- Job: the underside of a racing quadcopter's centre. It clamps four arm roots against an upper plate.
- Datum: frame centre, x and y level; the arms run out along the diagonals.
- Arms: 4 mm thick, shanks 15 mm wide. Between neighbours their edges form arcs of 25 mm radius, centred on the x and y axes 45.96 mm out.
- Screws: eight M3 x 12 from below, at (±15.25, ±15.25) and (±15.25, ±5), heads 5.7 mm across. They also pass the arms and a 2 mm upper plate. Four end in lock nuts 4 mm high, which must be filled.
- A 20 mm battery strap runs down past the plate through the gaps on the x axis.
- Load: 10 N up on each arm, 95 mm out; each screw clamps with 1.6 kN.
- Outdoor use, wet grass. 500 a year.

The arms pull along both diagonals and the screws bear in every direction, so I use quasi-isotropic carbon plate, which has no weak direction in its plane. It is routed to outline, with no tool to pay for.

The screw length sets the thickness. 12 − 4 − 2 − 4 leaves 2 mm at most; 1.5 mm lets each screw show 0.5 mm beyond its nut.

The outline is a square, 55 mm across its flats and turned 45 degrees, so that each flat crosses an arm 27.5 mm from the centre. That is 5.9 mm beyond the outer screws, and leaves 4.3 mm of plate outside their holes. The four waists follow the arms' 25 mm arcs. They cover the roots fully, add nothing between them, and leave the strap its way. The waists are 41.9 mm apart.

All eight holes are 3.2 mm, the fine clearance for M3.

The part in build123d (millimetres):

```python
"""Lower plate."""

from math import sqrt
from build123d import *

CLEAR = 3.2
SHANK_W = 15
CORNER_R = 0.5
LOWER_T = 1.5
PLATE_ACROSS = 55
WAIST_R = 25
WAIST_AT = (WAIST_R + SHANK_W / 2) * sqrt(2)
STACK = 30.5  # standard flight controller pattern
BOLT_Y = 5  # the arm bolts stand in line with the columns
QUARTERS = [(1, 1), (-1, 1), (-1, -1), (1, -1)]
COLUMNS = [(sx * STACK / 2, sy * STACK / 2) for sx, sy in QUARTERS]
BOLTS = [(sx * STACK / 2, sy * BOLT_Y) for sx, sy in QUARTERS]
thickness = LOWER_T

with BuildPart() as plate:
    with BuildSketch() as outline:
        Rectangle(PLATE_ACROSS, PLATE_ACROSS, rotation=45)
        with PolarLocations(WAIST_AT, 4):
            Circle(WAIST_R, mode=Mode.SUBTRACT)
        fillet(outline.vertices().filter_by(lambda v: abs(abs(v.X) + abs(v.Y) - PLATE_ACROSS / sqrt(2)) < 1e-3), CORNER_R)
    extrude(amount=thickness)
    with Locations(*COLUMNS, *BOLTS):
        Hole(CLEAR / 2)

result = plate.part
```
